- Axle for one planet gear in a reducer's middle stage. z = 0 is its seated end.
- Carrier: a hole of 11.94 mm, from z = 0 to 6, which must hold the pin fast.
- Planet: 14 mm wide, from z = 6.6 to 20.6, with a 16.99 mm bore. A full set of 2.5 mm needles fills the gap and rolls directly on the pin, with 0.01 mm of play, at 320 rpm.
- Back plate: a 12 mm hole, from z = 21.2 to 24.62. It steadies the far end and slides on last.
- A disc turns behind, from z = 25.3.
- Up to 920 N across the pin; grease for life.
- 1,800 a year, three in each reducer.

The needles make this pin a bearing race, so it is 100Cr6, turned from bar, hardened through and ground.

One diameter does three jobs. At 11.98 mm it leaves the needles their 0.01 mm of play, presses 0.04 mm tight into the carrier and slides into the back plate with 0.02 mm to spare. A plain cylinder has no steps to grind round.

Strength is not the limit. The pin bends too little to take up its play in the plate, so the carrier may hold it alone: 920 N at the planet's middle, 7.6 mm out from the carrier, then gives 920 × 7.6 / 169 = 41 MPa.

At 24 mm long, the pin reaches 2.8 mm into the plate and stays 0.62 mm below its rear face, away from the turning disc. Both ends taper at 20 degrees over 0.8 mm. This starts the press fit straight and guides the needles and plate on; with equal ends, the pin cannot go in the wrong way round.

The model, in CadQuery:

```python
"""Second pin."""

import math
import cadquery as cq

PIN_D, PIN_LEAD, PIN_LEAD_ANGLE = 12, 0.8, 20
PIN_PLAY = 0.02  # off the pin: its fit in the back plate
RACE_D = PIN_D - PIN_PLAY
PIN_L = 24


def taper(length, angle):
    """What a cone of that half angle gains in diameter."""
    return 2 * length * math.tan(math.radians(angle))


def half_section(*corners):
    """The sketch of a turned shape."""
    return cq.Workplane("XZ").polyline([(d / 2, z) for d, z in corners]).close()


tip = RACE_D - taper(PIN_LEAD, PIN_LEAD_ANGLE)
pin = half_section(
    (0, 0), (tip, 0), (RACE_D, PIN_LEAD), (RACE_D, PIN_L - PIN_LEAD), (tip, PIN_L), (0, PIN_L)
).revolve(360, (0, 0, 0), (0, 1, 0))

result = pin
```
